The lower of two plates between which a cleaning drone clamps its four arms. Origin at the aircraft's centre, y aft; places are mirrored about both axes unless signed.
- On each 45° diagonal: M5 studs at radii 124 and 208, 28.5 mm to either side; an M5 bolt at 124; a 7.1 mm arm stop at 105.3.
- M5 studs at (40, 136) and (138, 42).
- Legs at (150, 106): three M5 screws from above on an 11 mm radius, one outward at 64.8° to x, the others 135° either side.
- 7.1 mm supports at (100, 22), at radius 64 on both axes, and at x ±106, y −40, +45, +150.
- Room: 3 mm below; 10 mm inside (±55, −160), (±162, −205), (±205, −162), (±177, 0), (±205, 162), (±162, 205), (±76, 186), (±54, 174).
- 5.6 kN in its plane. Damp. 200 a year.

Every stud and bolt needs a thread here, but only 3 mm is free underneath, too little for a loose nut. So I choose clinch nuts, whose bodies stand 2 mm proud, in 6.4 mm holes. They need ductile sheet: 3 mm aluminium 6061-T6, laser-cut and anodised before they are pressed in. The supports are pressed into 7.1 mm holes, and the leg screws pass through 5.5 mm ones.

The outline follows the shell 13 mm inside its corners, which leaves about 3 mm of air and brings the plate out past the outer clamps. Five round-cornered windows take out metal between the fixings, the largest 84 mm square in the middle. The weakest line is x = 0, where about 142 mm of the length remains, so 5.6 kN gives 5,600 / (142 × 3) = 13 MPa. The window corners have 8 mm radii.

The part in build123d (millimetres):

```python
"""Lower plate."""

import math
from build123d import *

SIDES = (1, -1)
QUADRANTS = ((1, 1), (-1, 1), (-1, -1), (1, -1))
CLEAR = {3: 3.4, 4: 4.5, 5: 5.5, 6: 6.6}  # clearance holes
CLINCH_HOLE = {4: 5.4, 5: 6.4}
STANDOFF_D = {3: 4.2, 4: 7.1, 5: 7.1}


def grid(x, y):
    """Four places, mirrored about both axes."""
    return [(sx * x, sy * y) for sx, sy in QUADRANTS]


def polar(radius, angles):
    return [(radius * math.cos(math.radians(a)), radius * math.sin(math.radians(a))) for a in angles]


MOTOR_SPACING = 1250
MOTOR_R = MOTOR_SPACING / math.sqrt(2)
ARM_ANGLES = (45, 135, 225, 315)  # rear right, rear left, front left, front right
ARM_Z = 534
ARM_LENGTH = 837
ARM_OVERHANG = 65
ARM_ROOT_R = MOTOR_R + ARM_OVERHANG - ARM_LENGTH
GUIDE_NOSE = 3
PLATE_T, PLATE_GAP, PLATE_INSET, PLATE_CORNER_R = 3, 57, 13, 8
LOWER_PLATE_Z = ARM_Z - PLATE_GAP / 2 - PLATE_T
ROOT_CLAMP_RS = (124, 208)
CROSS_BOLT_R = ROOT_CLAMP_RS[0]  # through the inner clamp, which backs the tube all round
ROOT_BOLT_Y = 28.5
SPACER_PLACES = grid(40, 136) + grid(138, 42)
TUB_SCREW_PLACES = grid(100, 22)
HUB_SCREW_R = 64
LOWER_WINDOWS = ((0, 0, 84, 84), (0, 108, 76, 34), (0, -108, 76, 34), (133, 0, 40, 56), (-133, 0, 40, 56))  # x, y, width, length
CROSS_BOLT_PLACES = polar(CROSS_BOLT_R, ARM_ANGLES)
ROOT_BOLT_PLACES = [tuple((Rot(0, 0, a) * Pos(r, s * ROOT_BOLT_Y)).position)[:2] for a in ARM_ANGLES for r in ROOT_CLAMP_RS for s in SIDES]
STUD_PLACES = ROOT_BOLT_PLACES + SPACER_PLACES  # the studs go in first, and locate the clamps and the spacers
FRAME_BOLT_PLACES = STUD_PLACES + CROSS_BOLT_PLACES
ARM_STOP_PLACES = polar(ARM_ROOT_R - GUIDE_NOSE - STANDOFF_D[5] / 2, ARM_ANGLES)
CANOPY_PLAN = ((55, -160), (162, -205), (205, -162), (177, 0), (205, 162), (162, 205), (76, 186), (54, 174))
SLEEVE_D = 30
LEG_TOP = Vector(150, 106, LOWER_PLATE_Z)  # where the leg's axis meets the lower plate
LEG_FOOT = Vector(246, 310, SLEEVE_D / 2)  # where the axes of leg and skid meet
LEG_WAY = (LEG_FOOT - LEG_TOP).normalized()
LEG_LEAN = LEG_WAY.get_angle(Vector(0, 0, -1))
SOCKET_SCREWS = polar(11, (90, 225, 315))  # all three lie beside the arm, under holes in the upper plate
TRAY_SCREW_X, TRAY_SCREW_YS = 106, (-40, 45, 150)
TRAY_SCREWS = [(s * TRAY_SCREW_X, y) for s in SIDES for y in TRAY_SCREW_YS]


def mirrored(half):
    """A closed outline from its right half."""
    return [*half, *((-x, y) for x, y in reversed(half))]


def windows_sketch(windows):
    """Round-cornered windows from (x, y, width, length)."""
    with BuildSketch() as openings:
        for x, y, width, length in windows:
            with Locations((x, y)):
                RectangleRounded(width, length, PLATE_CORNER_R)
    return openings.sketch


def plan_sketch(inset, radius, wall=0.0):
    """The canopy's plan, drawn in by inset, of which wall is the thickness of a shell with corners of that radius."""
    with BuildSketch() as plan:
        Polygon(*mirrored(CANOPY_PLAN), align=None)
        offset(amount=wall - inset, kind=Kind.INTERSECTION)
        fillet(plan.vertices(), radius)
        if wall:
            offset(amount=-wall)
    return plan.sketch


def socket_places():
    """Each leg socket: z up its leg, x level."""
    ways = [Vector(sx * LEG_WAY.X, sy * LEG_WAY.Y, LEG_WAY.Z) for sx, sy in QUADRANTS]
    return [Plane((x, y, LEG_TOP.Z), x_dir=(way.Y, -way.X, 0), z_dir=-way).location for (x, y), way in zip(grid(LEG_TOP.X, LEG_TOP.Y), ways)]


SOCKET_SEAT = Rot(-LEG_LEAN, 0, 0)  # the lower plate's underside, seen from a socket
SOCKET_SCREW_PLACES = [tuple((socket * SOCKET_SEAT * Pos(x, y)).position)[:2] for socket in socket_places() for x, y in SOCKET_SCREWS]
POWER_HUB_SCREWS = polar(HUB_SCREW_R, (0, 90, 180, 270))
LOWER_PLATE_HOLES = ((CLINCH_HOLE[5], FRAME_BOLT_PLACES), (CLEAR[5], SOCKET_SCREW_PLACES), (STANDOFF_D[4], TUB_SCREW_PLACES + POWER_HUB_SCREWS), (STANDOFF_D[5], TRAY_SCREWS + ARM_STOP_PLACES))
holes = LOWER_PLATE_HOLES
windows = LOWER_WINDOWS

with BuildPart() as plate:
    with BuildSketch():
        add(plan_sketch(PLATE_INSET, PLATE_CORNER_R))
        add(windows_sketch(windows), mode=Mode.SUBTRACT)
        for d, places in holes:
            with Locations(*places):
                Circle(d / 2, mode=Mode.SUBTRACT)
    extrude(amount=PLATE_T)

result = plate.part
```
